A watertight tube holds the power converters of an underwater vehicle. The same cap closes both ends, and one of the two also takes the heat out.

Datum: the tube's end face and axis.
- Tube: 120 mm outside. Bore 111.4 mm for the first 9 mm, narrowing over 2 mm to 110 mm, where the seal works. Three M4 countersunk screws enter radially, 6 mm from the end, at 30°, 150° and 270°.
- Inside, a metal block of 89 mm diameter carries the converters, with four M4 screws at (±20, ±30). It passes 210 W into the cap. On the other cap, earth terminals use two of these threads.
- Two connectors, or one and a vent plug, 1/2-20 UNF, thread 12 mm long, in line with wire holes at (0, ±36).
- A zinc disc, 26 mm wide, on one M4 screw outside.
- 3.0 MPa outside, in sea water of up to 40 °C.
- The cap must come off after long immersion.
- 60 a year.

Heat and pressure both ask for solid metal, so the cap is turned from 6061-T6 bar. Its end wall is 16 mm thick. Over the 55 mm seal radius it sees 1.24 x 3.0 x 55² / 16² = 44 MPa, about doubled at holes, against a yield of 240 MPa. The 210 W cross it with a drop of only about 3 K.

The inside is a flat floor, 90 mm wide, for the 89 mm block. It is masked from the hard anodising, because the oxide would hinder both the heat and the earth contact. The zinc's seat and the shoulder that meets the tube are masked too, and the tube's countersinks are left bare: otherwise the zinc could not protect cap and tube, nor the earth reach the tube. The four threads in the floor, and the anode's outside, are blind, so none can leak. Only the two connector ports go through.

The spigot follows the stepped bore and carries a 2.62 mm O-ring near its inner end, past the screw holes, at 24% squeeze. A 1.5 mm gap under the outer rim takes two levers.

The part in FreeCAD (millimetres):

```python
"""Converter cap."""

import FreeCAD as App
import Part
from FreeCAD import Vector
import math

PORT_THREAD, POWER_THREAD = 11.11, 12.7  # major diameters of 7/16-20 UNF, which this cap does not use, and of 1/2-20 UNF, for its two ports
PITCH = {3: 0.5, 4: 0.7, 5: 0.8, 6: 1, 10: 1.5, PORT_THREAD: 1.27, POWER_THREAD: 1.27}
GROOVE_DEPTH = 2
GROOVE_WIDTH = 3.6
GROOVE_IN = 2
SPIGOT, SPIGOT_PLAY, RADIAL_IN, RADIAL_THREAD, RADIAL_ANGLES = 18, 0.06, 6, 7, (30, 150, 270)
MOUTH, MOUTH_LEN, LEAD_IN = 1.4, 9, 2  # the bore is this much wider over the screw holes, so the O-ring passes them free and is squeezed on a cone of 20 degrees
PRY_GAP = 1.5  # a groove under the cap's rim takes two levers
POD_OD = 120
POD_ID = 110
POD_CAP_H = 10
POD_CAP_WALL = 16
POD_CAP_ROOM = 90
POD_THREAD = 9
CHASSIS_BOLTS = (20, 30)
CONVERTER_PORTS = 36
FLIP = App.Rotation(Vector(1, 0, 0), 180)


def pairs(points):
    return [(x, s * y) for x, y in points for s in (-1, 1)]


def half_section(corners):
    """The half section of a turned piece, from corners (diameter, z) or (diameter, z, chamfer)."""
    flat, points = [Vector(c[0] / 2, 0, c[1]) for c in corners], []
    for k, corner in enumerate(corners):
        neighbours = (flat[k - 1], flat[(k + 1) % len(flat)])
        points += [flat[k] + (n - flat[k]).normalize() * corner[2] for n in neighbours] if corner[2:] else [flat[k]]
    return Part.Face(Part.makePolygon(points + [points[0]]))


def o_groove(bore, z, way=1):
    """Corners of a spigot's O-ring groove that begins at z."""
    top, root, end = bore - SPIGOT_PLAY, bore - 2 * GROOVE_DEPTH, z + way * GROOVE_WIDTH
    return [(top, z), (root, z), (root, end), (top, end)]


def core_d(d):
    return round(d - PITCH[d] + 0.04, 1)


def core_depth(d, depth):
    return depth + math.ceil(3.4 * PITCH[d]) / 2


def tapped(d, depth):
    """A blind thread below z = 0, with its core hole."""
    core, deep = core_d(d), core_depth(d, depth)
    section = half_section([(0, 1), (d, 1), (d, -depth), (core, -depth), (core, -deep), (0, -deep - 0.3 * core)])
    return section.revolve(Vector(0, 0, 0), Vector(0, 0, 1), 360)


def radial(d, z, angles=RADIAL_ANGLES):
    """Places on a cylinder, their z pointing outward."""
    side = App.Placement(Vector(d / 2, 0, z), App.Rotation(Vector(0, 1, 0), 90))
    return [App.Placement(Vector(0, 0, 0), App.Rotation(Vector(0, 0, 1), a)) * side for a in angles]


def grid(along, across):
    return [(a * along / 2, b * across / 2) for a in (-1, 1) for b in (-1, 1)]


def on(z, points, down=False):
    """Places on a face at z, which looks up or down."""
    return [App.Placement(Vector(x, y, z), FLIP if down else App.Rotation()) for x, y in points]


CHASSIS_POINTS = grid(2 * CHASSIS_BOLTS[0], 2 * CHASSIS_BOLTS[1])


def spigot(bore, length=SPIGOT):
    """Corners of a cap's spigot, from its shoulder on z = 0 down to its end."""
    fit, step = bore - SPIGOT_PLAY, 0.4 - MOUTH_LEN
    return [(fit + MOUTH, 0), (fit + MOUTH, step), (fit, step - LEAD_IN), *o_groove(bore, -SPIGOT + GROOVE_IN + GROOVE_WIDTH, -1), (fit, -length, 0.8)]


def pry_rim(od, bore):
    """Corners of a cap's rim, which stands off the outer half of the tube's wall."""
    return [(od, PRY_GAP, 0.4), ((od + bore) / 2, PRY_GAP), ((od + bore) / 2, 0)]


def spigot_screws(bore):
    return radial(bore + MOUTH, -RADIAL_IN)


port = POWER_THREAD
ports_at = CONVERTER_PORTS
bolts = CHASSIS_POINTS

floor = POD_CAP_H - POD_CAP_WALL
section = half_section([(0, POD_CAP_H), (POD_OD, POD_CAP_H, 2), *pry_rim(POD_OD, POD_ID), *spigot(POD_ID), (POD_CAP_ROOM, -SPIGOT, 0.5), (POD_CAP_ROOM, floor), (0, floor)])
cap = section.revolve(Vector(0, 0, 0), Vector(0, 0, 1), 360)

for place in spigot_screws(POD_ID):
    cap = cap.cut(tapped(4, RADIAL_THREAD).transformed(place.toMatrix()))
for x, y in pairs([(0, ports_at)]):
    cap = cap.cut(Part.makeCylinder(port / 2, POD_CAP_WALL + 2, Vector(x, y, floor - 1)))
for place in on(floor, bolts, down=True):
    cap = cap.cut(tapped(4, POD_THREAD).transformed(place.toMatrix()))
cap = cap.cut(tapped(4, POD_THREAD).translated(Vector(0, 0, POD_CAP_H)))  # for the anode

result = cap
Part.show(result)
```
